Please design the watertight end cap for a camera drive's motor can. It is pushed straight on after the motor has been plugged in, and must come off again for service.

Datum: the can's open end, outward positive. The can is 27 mm across. It has an O-ring at −2.5 mm and a groove, 4.2 mm wide and 0.5 mm deep, at −9.5 mm for locking screws. The motor's encoder, 20 mm across, stands out to 3 mm, and its plug to 7 mm.

A 5 mm cable comes in through an M8 × 1 gland, 11 mm across flats, and has to leave sideways, toward the robot's tail. A track arm swings past the end of the can, and its nearest screw head passes at 18 mm.

The robot dives to 5 m. One a robot, 12 a year.

The side gland needs a flat to seal on, and the locking screws need depth of thread. A block gives both, so the cap is milled from 6061, 37 × 32 mm with 8 mm corners, and hard anodised.

It is 29 mm long and ends 16 mm beyond the can, 2 mm short of the passing screw head. The end wall is 2.5 mm.

The bore has three steps. The first 7 mm are 28.5 mm wide, because the two M4 screw holes break in there: the O-ring passes their edges untouched. A lead-in then squeezes it into the 27 mm bore, where it seals. Beyond the can's end a 24 mm room holds encoder, plug and the bend of the lead.

The gland's hole enters that room from the tail side, 7 mm past the can's end, through 6.5 mm of metal. The screws stand opposite each other, 3.5 mm from the mouth, and their points drop into the can's groove.

The part in FreeCAD (millimetres):

```python
"""Pan motor cap. Is pushed straight onto the can, its gland aft, once the motor is plugged in; z is the distance from the robot's middle plane."""

import FreeCAD as App
import Part
from FreeCAD import Vector

X = Vector(1, 0, 0)
LEAD_IN = 0.5
RELIEF, RELIEF_L, RELIEF_SCREW = 1.5, 7, 3.5  # a bore is so much wider where its screw holes break in, so that the O-ring passes them untouched
CAN_D = 27
CAN_END_Y = 84
CAN_CAP = (37, 32)
CAN_CAP_Y = (71, 100)
CAN_GLAND_Y = 91


def relieved_bore(point, d, depth, end_d, end_depth):
    """A bore up along z for a spigot of d with an O-ring: it is wider as far as its screw holes go, and narrows by a lead-in; then a narrower end."""
    shoulder = point + Vector(0, 0, RELIEF_L)
    return [
        Part.makeCylinder((d + RELIEF) / 2, RELIEF_L, point),
        Part.makeCone(d / 2 + LEAD_IN, d / 2, LEAD_IN, shoulder),
        Part.makeCylinder(d / 2, depth, point),
        Part.makeCylinder(end_d / 2, end_depth, point),
    ]


(start, end), side = CAN_CAP_Y, CAN_CAP[0] / 2
cap = Part.makeBox(*CAN_CAP, end - start, Vector(-side, -CAN_CAP[1] / 2, start))
cap = cap.makeFillet(8, [e for e in cap.Edges if e.BoundBox.ZLength > 1])

hollows = relieved_bore(Vector(0, 0, start), CAN_D, CAN_END_Y - start, 24, end - start - 2.5)
hollows.append(Part.makeCylinder(8 / 2, side - 8, Vector(side, 0, CAN_GLAND_Y), -X))  # M8 x 1
for way in (-1, 1):
    hollows.append(Part.makeCylinder(4 / 2, 6, Vector(way * side, 0, start + RELIEF_SCREW), X * -way))
for hollow in hollows:
    cap = cap.cut(hollow)

result = cap.removeSplitter()
Part.show(result)
```
